In an outer-rotor drone motor, this part joins the turning magnet ring to the shaft and carries the propeller. The windings beneath it must get cooling air.

Heights are from the top face of the upper bearing.
- Bearing: inner ring 14.9 mm across, to be touched; the fixed housing round it, 25.5 mm across, ends at 0. Windings reach -0.5.
- Shaft: 12 mm, pressed in; its 14 mm head has its underside at 11 and its top at 12.8, and passes the thrust down. Above the head the shaft runs on to 17 and centres the propeller.
- Magnet ring: bore 84.4, outside 87, top face at 3.
- Propeller: hub 39 mm across, seated at 13, held by four M3 screws on a 23 mm circle.
- Loads: 110 N thrust, 3 N m peak torque, up to 3,100 rpm.
- Outdoors, in light rain. 240 a year.

Magnets, shaft and propeller must run true to each other, so this is a turned part in 6061-T6. The magnet spigot and shaft bore are cut in one chucking; openings and screw holes follow on the mill.

A spigot 2 mm long centres the magnet ring, and an 87 mm rim covers its end. In the middle a 32 mm hub rises to the propeller seat. A recess in it takes the shaft's head, so thrust passes by contact and not by the press fit. Underneath, a 14.8 mm land touches only the bearing's inner ring, and the rest stays 1 mm clear of the housing.

Six spokes, 3.5 mm wide, leave large openings for air. Peak torque puts 3 / 0.0405 / 6 = 12 N on each at the rim, at most 24 MPa at its root. The spokes deepen from 3.5 mm at the rim to nearly 6 at the hub. A ring pocket under the hub saves weight and leaves 7 mm of thread for the M3 screws.

CAD program (build123d, mm):

```python
"""Motor cap. The top face of the upper bearing, from which the brief gives heights, is at z = 20."""

import math
from build123d import *

GLUE = 0.1
EDGE = 0.5
HIGH = (Align.CENTER, Align.CENTER, Align.MAX)
MOTOR_D = 87
CAN_TOP = 23
CAN_BORE = 84.4
BOSS_TOP = 20
SHAFT_D = 12
SHAFT_HEAD_D = 14
SHAFT_HEAD_T = 2
SPACER_D = 14.8
CAP_Z, CAP_RIM, CAP_CROWN, HUB_D, HUB_TOP, SPOKES, SPOKE_W, WINDOW_RS, WINDOW_CORNER = 21, 24.5, 27, 32, 33, 6, 3.5, (17.5, 40.5), 3.2
CAP_POCKET_RS, CAP_POCKET_Z = (8.2, 14.6), 26
PROP_PCD = 23


def chamfered(points):
    """A closed outline in which each point with a third number becomes a chamfer of that size."""
    out = []
    for k, (r, z, *size) in enumerate(points):
        for other in (points[k - 1], points[(k + 1) % len(points)]) if size else ():
            share = size[0] / math.dist((r, z), other[:2])
            out.append((r + (other[0] - r) * share, z + (other[1] - z) * share))
        out += [] if size else [(r, z)]
    return out


def half_section(points):
    """The sketch of a round piece, from (radius, z) points."""
    with BuildSketch(Plane.XZ) as section:
        with BuildLine():
            Polyline(chamfered(points), close=True)
        make_face()
    return section.sketch


def circle_points(diameter, count=4, start=45):
    return [(diameter / 2 * math.cos(a := math.radians(start + 360 * k / count)), diameter / 2 * math.sin(a)) for k in range(count)]


def bore(d, depth):
    """A hole down from each current location."""
    Cylinder(d / 2, depth, align=HIGH, mode=Mode.SUBTRACT)


MOTOR_CAP = [(SHAFT_D / 2, BOSS_TOP), (SPACER_D / 2, BOSS_TOP), (SPACER_D / 2, CAP_Z), ((CAN_BORE - GLUE / 2) / 2, CAP_Z, 0.3), ((CAN_BORE - GLUE / 2) / 2, CAN_TOP),
             (MOTOR_D / 2, CAN_TOP), (MOTOR_D / 2, CAP_RIM, EDGE), (WINDOW_RS[1], CAP_RIM), (HUB_D / 2, CAP_CROWN), (HUB_D / 2, HUB_TOP, EDGE),
             (SHAFT_HEAD_D / 2 + 0.1, HUB_TOP), (SHAFT_HEAD_D / 2 + 0.1, HUB_TOP - SHAFT_HEAD_T), (SHAFT_D / 2, HUB_TOP - SHAFT_HEAD_T, EDGE)]


def spoked_windows(inner, outer, count, spoke, corner, start=0):
    """The openings of a ring between straight spokes."""
    with BuildSketch() as windows:
        Circle(outer)
        Circle(inner, mode=Mode.SUBTRACT)
        with PolarLocations(outer / 2 + 1, count, start):
            Rectangle(outer, spoke, mode=Mode.SUBTRACT)
        fillet(windows.vertices(), corner)
    return windows.sketch


def cap_windows():
    return spoked_windows(*WINDOW_RS, SPOKES, SPOKE_W, WINDOW_CORNER, 180 / SPOKES)


with BuildPart() as cap:
    revolve(half_section(MOTOR_CAP), Axis.Z)
    extrude(cap_windows(), amount=HUB_TOP, dir=(0, 0, 1), mode=Mode.SUBTRACT)
    with BuildSketch():
        Circle(CAP_POCKET_RS[1])
        Circle(CAP_POCKET_RS[0], mode=Mode.SUBTRACT)
    extrude(amount=CAP_POCKET_Z, mode=Mode.SUBTRACT)
    with Locations([(x, y, HUB_TOP) for x, y in circle_points(PROP_PCD)]):
        bore(3, HUB_TOP)

result = cap.part
```
